Two angular contact bearings, 45 x 68 x 12 mm and mounted back to back, carry the nose of a 25,000 rpm spindle, and this ring keeps their inner rings 10 mm apart on a 45 mm js5 journal while a nut clamps the set. A separate ring of 62 mm bore spaces the outer rings, and the light preload depends on the two lengths agreeing within 0.002 mm; the bearings' inner rings are about 51.9 mm across at the shoulder, with shields beyond. Two loose 3 mm pins, each 10 mm long, lie in radial holes in the journal 3 mm behind the front bearing's rear face, with their outer ends 0.1 mm below the surface, and must not fly out; the space is greased and sealed, and the yearly need is 300.

Length is the size that matters, because any difference from the outer ring changes the bearing preload. Both rings are therefore lapped together to 10 mm, and the spacer is hardened to 50 HRC so that clamping does not dent its faces. It is 42CrMo4, turned, hardened, ground in the bore and then lapped.

The outside is 51 mm. That supports the bearing's inner ring nearly to its shoulder, stays off the shields and leaves 5.5 mm to the outer spacer.

The bore is 45.05 mm, so the ring slides over the journal without being forced. It also covers the pin holes. At full speed each 0.55 g pin, centred 17.4 mm from the axis, pushes outward with about 66 N, which the 3 mm wall holds easily.

Chamfers of 0.3 mm keep burrs off the lapped faces.

The model, in CadQuery:

```python
"""Inner spacer."""

import cadquery as cq

PLAY = 0.1
FRONT_BORE = 45
SPACER_H = 10
INNER_LAND = 51
c = 0.3

# A plain diameter with both ends chamfered.
outside = cq.Workplane("XY").circle(INNER_LAND / 2).extrude(SPACER_H).faces("<Z or >Z").edges().chamfer(c)

# A plain bore with both mouths chamfered.
bore = FRONT_BORE + PLAY / 2
inside = (
    cq.Workplane("XZ")
    .polyline(
        [
            (0, 0),
            (bore / 2 + c, 0),
            (bore / 2, c),
            (bore / 2, SPACER_H - c),
            (bore / 2 + c, SPACER_H),
            (0, SPACER_H),
        ]
    )
    .close()
    .revolve(360, (0, 0, 0), (0, 1, 0))
)

result = outside.cut(inside)
```
